The rear shield closes the fan end of a 45 kW motor and carries the bearing there. Distances count back from the frame's end face.

- Frame: bore 376 mm, 8 mm deep; four M12 holes at 45° on a 203 mm radius.
- Bearing 6314, 150 mm outside, from 8 to 43 mm. Its outer ring must slide; a wave washer behind it works at 3 mm height.
- Inner cap: 149.9 mm spigot, four M8 bolts at 45° on an 86 mm radius. It takes grease at the top, on that radius.
- Shaft 68 mm; V-ring lip at 66 mm.
- M10 × 1 grease pipe on top, at 48 mm; M8 × 1 relief valve below.
- Fan cover: four seats at 45° on a 231 mm radius, M10 radial bolts at 22 mm.
- The fan's hub begins at 107 mm.
- Bearing load 1,050 N across, 400 N along.
- IP55, outdoors.
- 4,000 a year.

The bearing presses on its housing with only 1,050 / (150 × 35) = 0.2 MPa, so alignment matters more than strength. The shield is sand cast in iron. Its 375.9 mm spigot and 150.02 mm housing are turned in one chucking, which keeps them on one axis.

The housing is 46 mm deep: 8 mm to the bearing, 35 mm for it and 3 mm for the washer. The ring can therefore slide as the shaft warms. Behind it a chamber collects old grease, and the relief valve opens into its bottom. Fresh grease runs through the 24 mm hub wall to the inner cap.

The passage clears the shaft by 0.3 mm, and the hub's turned end is the V-ring's track.

Four ears, 36 mm deep, take both the frame bolts and the fan cover. Their radial holes are 15.3 mm deep, which leaves 6 mm of iron before the frame bolts' holes. A slope on each ear guides the cover on.

CAD program (FreeCAD, mm):

```python
"""Rear shield. Z counts back from the frame's end face, and Y points to the motor's top.

REAR, REAR_BEARING_X and COVER_BOLT_X are places along the motor, from the shaft's shoulder at the drive end; those behind it are negative.
"""

import math

import FreeCAD as App
import Part
from FreeCAD import Vector

STOCK, DRAFT = 3, 2  # on castings
REAR = -538
SHELL_R = 196
REAR_BOLT_R = 203
SPIGOT_R = 188
SPIGOT_DEPTH = 7
BEARING = (70, 150, 35)
REAR_BEARING_X = REAR - 8
WAVE_GAP = 3
NECK_D = 68
BEARING_FIT = 0.02
SPIGOT_FIT = 0.1
CAP_GAP = 0.3
HOUSING_R, PASSAGE_R = (BEARING[1] + BEARING_FIT) / 2, NECK_D / 2 + CAP_GAP  # housings H7
HUB_R = 99
NIPPLE_Z = 48
CAP_BOLT_R = 86
EAR_R, EAR_TOP, REAR_HUB_TOP, REAR_CHAMBER = 231, 36, 66, 58
REAR_FLOOR = REAR - REAR_BEARING_X + BEARING[2] + WAVE_GAP
NIPPLE_THREAD = 10
VALVE_THREAD = 8
GREASE_TAP_DEPTH = 8.5
WAY_D = 8
COVER_BOLT_X = -560
COVER_TAP_DEPTH = 15.3


def outline(*points):
    """A polygon; a third number rounds that corner."""
    corners = [Vector(point[0], point[1], 0) for point in points]
    count = len(points)
    ends = []
    for i, point in enumerate(points):
        corner = corners[i]
        if len(point) == 3:
            radius = point[2]
            before = (corners[i - 1] - corner).normalize()
            after = (corners[(i + 1) % count] - corner).normalize()
            half = before.getAngle(after) / 2
            reach = radius / math.tan(half)
            middle = corner + (before + after).normalize() * (radius / math.sin(half) - radius)
            ends.append((corner + before * reach, middle, corner + after * reach))
        else:
            ends.append((corner,))
    edges = []
    for i, end in enumerate(ends):
        if len(end) == 3:
            edges.append(Part.Arc(*end).toShape())
        edges.append(Part.LineSegment(end[-1], ends[(i + 1) % count][0]).toShape())
    return Part.Wire(edges)


def turned(*points):
    """Revolves an outline of (radius, height) about Z."""
    profile = outline(*points).rotated(Vector(0, 0, 0), Vector(1, 0, 0), 90)
    return Part.Face(profile).revolve(Vector(0, 0, 0), Vector(0, 0, 1), 360)


def drilled(shape, *sets):
    """Sinks sets of holes, each given as (places, diameter, depth); a place is (point, direction)."""
    return shape.cut([Part.makeCylinder(d / 2, depth, point, direction)
                      for places, d, depth in sets for point, direction in places])


def diagonals(radius, z):
    angles = [math.radians(angle) for angle in (45, 135, 225, 315)]
    return [(Vector(radius * math.cos(a), radius * math.sin(a), z), Vector(0, 0, -1)) for a in angles]


def radials(radius, z):
    return [(point, Vector(-point.x, -point.y, 0)) for point, _ in diagonals(radius, z)]


REAR_PORT = (Vector(0, HUB_R, NIPPLE_Z), Vector(0, -1, 0))
REAR_RELIEF = (Vector(0, -HUB_R, REAR_CHAMBER - 6), Vector(0, 1, 0))
GREASE_WAY = (Vector(0, CAP_BOLT_R, 0), Vector(0, 0, 1))
REAR_DEPTHS = (13, 40)


def spigot_stock():
    return turned((0, -STOCK), (SPIGOT_R + STOCK, -STOCK), (SPIGOT_R + 2, -SPIGOT_DEPTH - STOCK), (0, -SPIGOT_DEPTH - STOCK))


SPIGOT = [(SPIGOT_R - SPIGOT_FIT / 2 - 1, -SPIGOT_DEPTH), (SPIGOT_R - SPIGOT_FIT / 2, 1 - SPIGOT_DEPTH), (SPIGOT_R - SPIGOT_FIT / 2, 0)]


def spigot_cut(shape):
    """Faces a shield's flange and hub, and turns its spigot."""
    return shape.cut(turned((0, -20), (0, 0), (150, 0), (150, -SPIGOT_DEPTH), *SPIGOT, (240, 0), (240, -20)))


HOUSING_MOUTH = [(HOUSING_R + 1, 0), (HOUSING_R, 1)]


def grease_holes(shape, port, relief, port_depth, relief_depth):
    return drilled(shape, ([port], NIPPLE_THREAD, GREASE_TAP_DEPTH), ([port], NIPPLE_THREAD - 1, port_depth), ([GREASE_WAY], WAY_D, NIPPLE_Z),
                   ([relief], VALVE_THREAD, GREASE_TAP_DEPTH), ([relief], VALVE_THREAD - 1, relief_depth))


def ear_outline(inset, z):
    """An ear's outline at height z, drawn in by inset on every side."""
    inner, outer = 170 + inset, EAR_R + STOCK - inset
    slope = (26 - 15) / (EAR_R + STOCK - 170)
    v_inner, v_outer = (26 - slope * (u - 170) - inset * math.hypot(1, slope) for u in (inner, outer))
    wire = outline((inner, -v_inner), (outer, -v_outer, 4 - inset), (outer, v_outer, 4 - inset), (inner, v_inner))
    return wire.translated(Vector(0, 0, z))


def rear_shield_casting():
    """A plain dish with four ears that also carry the fan cover"""
    top = REAR_HUB_TOP + STOCK
    ear_height = EAR_TOP + 2 * STOCK
    ear = Part.makeLoft([ear_outline(0, -STOCK),
                         ear_outline(ear_height * math.tan(math.radians(DRAFT)), ear_height - STOCK)], True, True)
    ears = [ear.rotated(Vector(0, 0, 0), Vector(0, 0, 1), angle) for angle in (45, 135, 225, 315)]
    dish = turned((0, -STOCK), (SHELL_R + 1, -STOCK), (SHELL_R - 1, 32, 22), (HUB_R + STOCK + 0.5, 34, 4), (HUB_R + STOCK - 0.5, top), (0, top))
    casting = dish.multiFuse(ears + [spigot_stock()]).removeSplitter()
    inside = turned((0, -12), (178, -12), (176, 22, 12), (HUB_R, 24, 6), (HUB_R - 2, -STOCK), (72, -STOCK), (70.5, REAR_FLOOR - STOCK, 3),
                    (65, REAR_FLOOR - STOCK), (64, REAR_CHAMBER, 4), (31.5, REAR_CHAMBER), (31, top), (0, top))
    return casting.cut(inside).removeSplitter()


REAR_BORE = [*HOUSING_MOUTH, (HOUSING_R, REAR_FLOOR), (62, REAR_FLOOR)]
REAR_HUB = [(HUB_R, REAR_HUB_TOP), (HUB_R, EAR_TOP + STOCK)]
EAR_LEAD_IN = [(EAR_R - 3, EAR_TOP), (EAR_R, EAR_TOP - 6)]  # for the fan cover

shield = spigot_cut(rear_shield_casting()).removeSplitter()
shield = shield.cut(turned((0, 0), *REAR_BORE, (PASSAGE_R, REAR_FLOOR), (PASSAGE_R, REAR_HUB_TOP), *REAR_HUB, (150, EAR_TOP + STOCK), (150, EAR_TOP),
                           *EAR_LEAD_IN, (EAR_R, 0), (240, 0), (240, 80), (0, 80))).removeSplitter()
shield = drilled(shield, (diagonals(REAR_BOLT_R, EAR_TOP), 13, EAR_TOP), (radials(EAR_R, REAR - COVER_BOLT_X), 10, COVER_TAP_DEPTH),
                 (diagonals(CAP_BOLT_R, REAR_HUB_TOP), 9, REAR_HUB_TOP))
shield = grease_holes(shield, REAR_PORT, REAR_RELIEF, *REAR_DEPTHS)

result = shield.removeSplitter()
Part.show(result)
```
